- Purpose: middle reduction in a small toy gearbox, 2.8:1 in and 3.6:1 out.
- Heights are from the inner case face, 0; the outer case face is at 7.8 mm. A fixed 2 mm steel pin runs between them.
- Driver: 10 teeth, module 0.5, shift +0.3, 9.5 mm away, reaching up to 2.8 mm.
- Driven gear: 36 teeth, module 0.5, shift −0.3, 11.5 mm away, between 3.3 and 7.3 mm, free to float 0.3 mm each way. Its tip radius is 9.3 mm.
- Room: radius 7.6 mm up to 3.1 mm, then 3.45 mm.
- Load: 23 mN·m at stall, about 510 rpm free, reversing, greased for life.
- Make 120,000 a year.

The two ratios and centre distances lead to 28 and 10 teeth. Both are moulded as one acetal piece, so no joint has to carry the torque between them.

The wheel is 2 mm thick and lies from 0.3 to 2.3 mm. It has to stay below 3.0 mm, because the driven gear's rim overlaps it and can float down that far; the wheel itself floats up to 2.6 mm at most. The pinion above is 5.2 mm long and covers the driven gear's whole 4 mm face in mid-position, and at least 3.6 mm of it when the parts float endwise.

At stall the small teeth carry 23 / 2.5 = 9.2 N, before friction in the mesh. Over 4 mm of contact that is about 9.2 / (4 × 0.5 × 0.3) = 15 MPa, modest for acetal. A +0.3 shift strengthens the 10 teeth, and −0.3 on the 28 keeps the standard centre distance.

The 2.1 mm bore turns freely on the pin, and 0.3 mm at each end prevents binding.

The part in build123d (millimetres):

```python
"""Second gear, drawn where it lies in the toy: the inner case face is at z = 49.4, and z points to the outer one."""

import math
from functools import cache
from build123d import *

DRAFT = 0.6
PLAY = 0.1
SHUT_LEAN = 3.5  # not used by this gear
MODULE = 0.5
SHIFT = 0.3
BACKLASH = 0.09
ROOT_ROUND = 0.12
PIN_D = 2
PINION_TEETH = 10
SECOND_TEETH = 28
SECOND_Y = (49.7, 51.7, 56.9)
Z = Vector(0, 0, 1)
SLOPE, SHUT_SLOPE = (math.tan(math.radians(angle)) for angle in (DRAFT, SHUT_LEAN))


def post(at, way, r, start, end, draft=1):
    """A round post or hole along way, of radius r at start; it widens toward end by draft times the usual draft."""
    plane = Plane(Vector(at) + way * start, z_dir=way * (end - start))
    length = abs(end - start)
    return Solid.make_cone(r, r + draft * SLOPE * length, length, plane) if draft else Solid.make_cylinder(r, length, plane)


def bore(at, way, r, start, end, draft=0, lead=0.3):
    """A hole with a lead-in at start."""
    mouth = Plane(Vector(at) + way * (start - math.copysign(0.05, end - start)), z_dir=way * (end - start))
    return post(at, way, r, start, end, draft) + Solid.make_cone(r + lead + 0.05, r - 0.1, lead + 0.15, mouth)


def half_tooth(teeth, shift, r):
    """Half the angle that a 20 degree involute tooth takes at radius r."""
    pressure = math.radians(20)
    involute = lambda a: math.tan(a) - a
    thickness = MODULE * (math.pi / 2 + 2 * shift * math.tan(pressure)) - BACKLASH
    return thickness / (MODULE * teeth) + involute(pressure) - involute(math.acos(min(MODULE * teeth / 2 * math.cos(pressure) / r, 1)))


def toothed(teeth, shift, z0, z1, addendum=0.95, radii=None):
    """Involute teeth with round roots; radii: of root and tip, if they are not the usual ones."""
    pitch = MODULE * teeth / 2
    root, tip = radii or (pitch + MODULE * (shift - 1.25), pitch + MODULE * (shift + addendum))
    foot = root + ROOT_ROUND
    start = max(foot, pitch * math.cos(math.radians(20)))
    point = lambda r, a: Vector(r * math.cos(a), r * math.sin(a), z0)
    step, edges = 2 * math.pi / teeth, []
    for k in range(teeth):
        flank = lambda r, s, on=0: point(r, (k + on) * step + s * half_tooth(teeth, shift, r))
        for s in (-1, 1):
            edges.append(Edge.make_three_point_arc(*(flank(r, s) for r in (start, (start + tip) / 2, tip))))
            if start > foot:
                edges.append(Edge.make_line(flank(foot, s), flank(start, s)))
        edges += [Edge.make_line(flank(tip, -1), flank(tip, 1)), Edge.make_three_point_arc(flank(foot, 1), point(root, (k + 0.5) * step), flank(foot, -1, 1))]
    return Solid.extrude(Face(Wire(edges)), Z * (z1 - z0))


@cache
def make_second_gear():
    back, face, end = SECOND_Y
    with BuildPart() as gear:
        add([toothed(SECOND_TEETH, -SHIFT, back, face), toothed(PINION_TEETH, SHIFT, face, end, 0.9)])
        add(bore((0, 0, 0), Z, (PIN_D + PLAY) / 2, back, end, lead=0.2), mode=Mode.SUBTRACT)
    return gear.part


result = make_second_gear()
```
